- Holds one end of a handle bar off the body of a buffet food warmer. The same post serves the lid and both ends of the stand: six per product, 14,400 a year.
- Datum: the flat sheet face that the post stands on.
- Sheet: 2 to 2.8 mm thick, 6.6 mm hole. An M6 x 12 screw comes from behind, through a washer 1.6 mm thick.
- Bar: 12 mm round, runs through the post with its axis 35 mm from the sheet, parallel to it. It must not slide or turn.
- Loads on the bar's axis, across the post: 90 N on the stand. On the lid, 100 N may fall on one post.
- Bare hands, steam and washing. Bright finish, and no fastener to be seen from outside.

At 14,400 a year this is lathe work, so I choose free-cutting stainless 303 in 19 mm bar, polished.

One M6 thread does two jobs. It runs from the foot up to the cross hole. A set screw goes in first and locks the bar; the screw from behind the sheet then closes the same hole. Nothing shows outside. The fixing screw engages at least 12 - 1.6 - 2.8 = 7.6 mm.

The 12.1 mm cross hole leaves 3.4 mm of metal on each side of the bar. The post is 55 mm long and ends in a 6 mm dome, with no sharp edge for the hand.

The foot's width resists tipping. The worst load gives 100 x 35 = 3.5 N m; over the foot's 9.5 mm radius that pulls the screw with about 370 N, little for an M6.

CAD program (CadQuery, mm):

```python
"""Handle post."""

import math

import cadquery as cq

M6 = 6
POST_D, POST_L, POST_DOME = 19, 55, 6
BAR_D = 12
BAR_AT = 35
BAR_HOLE = BAR_D + 0.1


def domed(d, length, dome):
    """A round bar from z = 0 that ends in a spherical dome."""
    r = ((d / 2) ** 2 + dome**2) / (2 * dome)
    half = math.asin(d / 2 / r) / 2
    return (
        cq.Workplane("XZ")
        .moveTo(0, 0)
        .lineTo(d / 2, 0)
        .lineTo(d / 2, length - dome)
        .threePointArc(
            (r * math.sin(half), length - r + r * math.cos(half)), (0, length)
        )
        .close()
        .revolve(360, (0, 0, 0), (0, 1, 0))
    )


bar_hole = (
    cq.Workplane("YZ")
    .center(0, BAR_AT)
    .circle(BAR_HOLE / 2)
    .extrude(POST_D, both=True)
)
screw_hole = cq.Workplane("XY").circle(M6 / 2).extrude(BAR_AT)  # tapped for set screw and screw

result = domed(POST_D, POST_L, POST_DOME).cut(bar_hole).cut(screw_hole)
```
